- Short link near a toy excavator's bucket. It joins a pair of rockers to the bucket's hitch and carries the end of an imitation cylinder.
- Two parallel 3 mm-class pins, 23.4 mm apart: a 3.1 mm peg at the rockers (datum) and a 3.0 mm pin at the hitch.
- Rockers and hitch cheeks stand 7.4 mm either side of the middle plane.
- The cylinder's eye, 4 mm wide and 7 mm across, turns on the rockers' peg in the middle plane.
- At full curl a hitch post, up to 5 mm thick, comes to 4.2 mm from the line joining the pins, on the upper side. A rod's eye, 6.2 mm across, turns on it near the middle plane.
- The bucket is driven elsewhere, so the link bears only the cylinder's friction and knocks. Sand gets in.
- 100,000 a year.

Friction and knocks are small loads; the tight matter is the post that swings close at full curl. So the link is an H: two side cheeks joined by a thin web that is set toward the lower side.

The web is 1.4 mm thick and rises only 0.3 mm above the pins' line. The rod's eye then clears it by 4.2 − 3.1 − 0.3 = 0.8 mm. The cheeks rise 1 mm and clear the post by about 0.7 mm.

It is 14.3 mm wide, which leaves 0.25 mm to each neighbour, and a 4.5 mm gap at the rocker end takes the cylinder's eye. Bores are 3.2 mm, loose enough to keep turning with some sand in them.

I mould it in ABS. The tool parts along the web, and a slide cores both bores, since they run parallel. Square to the web, the cheeks, the hubs' ends and the sides of the gap would drag in the tool. So they lean 1° each way from the parting line, which runs level with the pins. The draft is taken off the plastic: over 3.3 mm that is 0.06 mm at most, and no clearance shrinks.

The model, in CadQuery:

```python
"""H link."""

import math
import cadquery as cq

DRAFT = 1.0
PIN_RUN = 3.2
LINK_IN = 7.4
BUCKET_PIN = (-25, -80)
ROCKER_PIN = (-32, -66)
KNEE = (-17, -12)
LINK_PIN = (-6, -13)
EYE_W = 4


def plus(*points):
    return tuple(map(sum, zip(*points)))


def bar(x0, y0, x1, y1):
    """A rectangle extruded over the link's whole width."""
    return (
        cq.Workplane("XY")
        .moveTo((x0 + x1) / 2, (y0 + y1) / 2)
        .rect(x1 - x0, y1 - y0)
        .extrude(LINK_IN, both=True)
    )


def room(x0, z0, x1, z1):
    """A room to take out each way from the pins' line, where the tool parts, widening by its draft."""
    depth = 4
    spread = 2 * depth * math.tan(math.radians(DRAFT))
    return (
        cq.Workplane("XZ", origin=((x0 + x1) / 2, depth, (z0 + z1) / 2))
        .rect(x1 - x0 + spread, z1 - z0 + spread)
        .extrude(depth, taper=DRAFT)
        .mirror("XZ", union=True)
    )


H_LINK_L = math.dist(plus(ROCKER_PIN, KNEE), plus(BUCKET_PIN, LINK_PIN))

half, gap = LINK_IN - 0.25, EYE_W / 2 + 0.25
pins = cq.Workplane("XY").pushPoints([(0, 0), (H_LINK_L, 0)])

link = (
    bar(0, -2.6, H_LINK_L, 1)
    .cut(room(-1, 1.6 - half, H_LINK_L + 1, half - 1.6))  # leaves the two cheeks
    .union(pins.circle(6.6 / 2).extrude(LINK_IN, both=True))
    .union(bar(0, -1.1, H_LINK_L, 0.3))  # web and cheeks stand back from the hitch's crank post
    .cut(room(-5, -half - 2, H_LINK_L + 5, -half))  # brings cheeks and hubs to their width
    .cut(room(-5, half, H_LINK_L + 5, half + 2))
    .cut(room(-5, -gap, 5, gap))  # for the ram's eye
    .cut(
        cq.Workplane("XY")
        .pushPoints([(0, 0), (H_LINK_L, 0)])
        .circle(PIN_RUN / 2)
        .extrude(LINK_IN, both=True)
    )
)

result = link
```
